A frame grips glass sheets between two sliding jaws, and two of these pieces guide each jaw. Distances run outward from the frame's middle.
- A ball bush supports the piece from 411 to 453 mm, and a plain bush within ±15 mm. Both will be chosen to suit its diameter.
- The jaw's plate meets its outer end at 733 mm with the jaw shut on the widest glass, held by one M8 screw on the axis.
- The jaw opens 75 mm further out. For narrow glass the piece is set up to 225 mm further in.
- On the far side of the middle, a frame member blocks the way at 395 mm.
- A split clamp at about 210 mm moves it and may grip anywhere along it.
- Load: 170 N downward at about 720 mm.
- 240 a year; clean hall.

Balls run on this rod, so its surface must be hard, and the clamp must be able to grip it anywhere. Hardened and ground shaft, sold by the length, gives both; only its ends are machined.

Two positions set the length. With the jaw open, the outer end is at 808 mm and the inner end must still pass the plain bush at −15 mm, so at least 823 mm is needed. At the narrowest setting, anything over 903 mm would strike the far member. I take 850 mm.

Droop sets the diameter. 170 N acts 268 mm outside the ball bush. A 20 mm rod sinks about 1.7 mm there, at 58 MPa; a 16 mm rod would sink more than 4 mm and let the glass edge hang.

One end has an M8 thread 18 mm deep for the jaw's screw. Both ends have a 1 mm chamfer to enter the bushes.

The model, in CadQuery:

```python
"""Guide rod. z = 0 is its outer end, with the thread for the jaw's screw; z runs inward."""

import cadquery as cq

PITCH = 1.25
ROD_D = 20
ROD_L = 850
ROD_TAP = 18


def tapped(m, tap_drill, depth):
    """Blind threads, drilled three pitches deeper."""
    thread = cq.Workplane("XY").circle(m / 2).extrude(depth)
    drill = cq.Workplane("XY").circle(tap_drill / 2).extrude(depth + 3 * PITCH)
    return thread.union(drill)


rod = cq.Workplane("XY").circle(ROD_D / 2).extrude(ROD_L).faces("<Z or >Z").edges().chamfer(1)

result = rod.cut(tapped(8, 6.8, ROD_TAP))
```
